- Joins one side of a tray rack to a robot's right palm, and holds a sensor beside the hand.
- Datum: midway between the rear pair of palm screws, at the spacers' top; x outboard, y ahead, z up.
- Palm: four M5 screws at x = ±17, y = 0 and 52.
- Rack side: upright 4 mm plate, inner face at x = 71, with M4 threads at y = −35, 0, 35 and 70, z = 54.
- Sensor: M18 × 1 barrel pointing ahead, axis at x = −57, z = −23; its head seats at y = 50.
- Service load: 82 N at y = 90. Misuse: a further 340 N at y = 240.
- Room: the rack side's top turns inboard over it, underside at z = 70 and bend from z = 66, and a tray lies on that at z = 74; the hand is under it, top at z = −1 and inboard side at x = −38; keep above z = −50.
- In guests' sight, wiped daily.
- 300 a year.

Three faces are wanted: one on the palm, one against the rack, one for the sensor. One sheet with two bends gives all three. Polished stainless 304 suits a part that guests see and staff wipe, and laser and press brake need no tool for 300 a year.

Misuse sets the thickness. It twists the 135 mm long strip between screws and flange with 340 × 0.214 + 82 × 0.064 = 78 N m. In 4 mm sheet the shear is 3 × 78,000 / (135 × 4²) = 108 MPa, and with bending the total comes near 200 MPa, just under yield. In 3 mm the shear alone would be 192 MPa, and the plate would yield.

The flange turns up 64 mm and has four 4.5 mm holes. The ear, 34 mm wide, turns down and has an 18.5 mm hole for the sensor. A 4 mm slit parts it from the plate, so it bends freely.

CAD program (CadQuery, mm):

```python
"""Right hand plate: the left one, mirrored.

Drawn in the robot's axes: the brief's datum lies at (-198, -230, 926), outboard is -x, ahead is -y, and z is up.
"""

import cadquery as cq

ARM_X = 198
RACK_T = 4
RACK_R = 4
FRAME_X = 269
PALM_Z, HAND_PLATE_X, HAND_PLATE_Y = 926, 124, (-315, -180)
HAND_SCREW_Y, HAND_SCREW_Z, HAND_FLANGE_TOP = (-195, -230, -265, -300), 980, 990
PALM_SCREWS = [(x, y) for x in (-17, 17) for y in (-230, -282)]
BEAM_X, BEAM_Y, BEAM_Z, BEAM_D = 141, -280, 903, 18
CLEAR = {3: 3.4, 4: 4.5, 5: 5.5, 6: 6.6, 8: 9}

HOLE_REACH = 11  # each way from the outer face


def make_left_hand_plate():
    """Lies on the palm: a flange turned up for the side frame, and an ear turned down for the beam sensor."""
    front, back = HAND_PLATE_Y
    top, bend = PALM_Z + RACK_T, RACK_T + RACK_R
    edge, ear = FRAME_X - bend, 2 * BEAM_X - HAND_PLATE_X
    root, ear_bottom = BEAM_Y + bend + RACK_T, BEAM_Z - 16

    plate = (
        cq.Workplane("XY", origin=(0, 0, PALM_Z))
        .polyline([(HAND_PLATE_X, root), (ear + RACK_T, root), (ear + RACK_T, front), (edge, front), (edge, back), (HAND_PLATE_X, back)])
        .close()
        .extrude(RACK_T)
    )
    plate = plate.edges("|Z").edges(">Y").edges("<X").fillet(60)
    plate = plate.edges("|Z").edges("<Y").edges("<X").fillet(20)

    beam_ear = (
        cq.Workplane("YZ", origin=(HAND_PLATE_X, 0, 0))
        .moveTo(root, top)
        .lineTo(BEAM_Y + bend, top)
        .tangentArcPoint((BEAM_Y, top - bend), relative=False)
        .lineTo(BEAM_Y, ear_bottom)
        .lineTo(BEAM_Y + RACK_T, ear_bottom)
        .lineTo(BEAM_Y + RACK_T, top - bend)
        .tangentArcPoint((BEAM_Y + bend, PALM_Z), relative=False)
        .lineTo(root, PALM_Z)
        .close()
        .extrude(ear - HAND_PLATE_X)
        .edges("|Y").edges("<Z").fillet(10)
    )

    flange = (
        cq.Workplane("XZ", origin=(0, back, 0))
        .moveTo(edge - 5, PALM_Z)
        .lineTo(edge, PALM_Z)
        .tangentArcPoint((FRAME_X, PALM_Z + bend), relative=False)
        .lineTo(FRAME_X, HAND_FLANGE_TOP)
        .lineTo(FRAME_X - RACK_T, HAND_FLANGE_TOP)
        .lineTo(FRAME_X - RACK_T, PALM_Z + bend)
        .tangentArcPoint((edge, top), relative=False)
        .lineTo(edge - 5, top)
        .close()
        .extrude(back - front)
    )

    frame_holes = (
        cq.Workplane("YZ", origin=(FRAME_X, 0, 0))
        .pushPoints([(y, HAND_SCREW_Z) for y in HAND_SCREW_Y])
        .circle(CLEAR[4] / 2)
        .extrude(HOLE_REACH, both=True)
    )
    palm_holes = (
        cq.Workplane("XY", origin=(0, 0, PALM_Z))
        .pushPoints([(ARM_X + x, y) for x, y in PALM_SCREWS])
        .circle(CLEAR[5] / 2)
        .extrude(HOLE_REACH, both=True)
    )
    beam_hole = (
        cq.Workplane("XZ", origin=(BEAM_X, BEAM_Y, BEAM_Z))
        .circle((BEAM_D + 0.5) / 2)
        .extrude(HOLE_REACH, both=True)
    )
    return plate.union(beam_ear).union(flange).cut(frame_holes).cut(palm_holes).cut(beam_hole)


result = make_left_hand_plate().mirror("YZ")
```
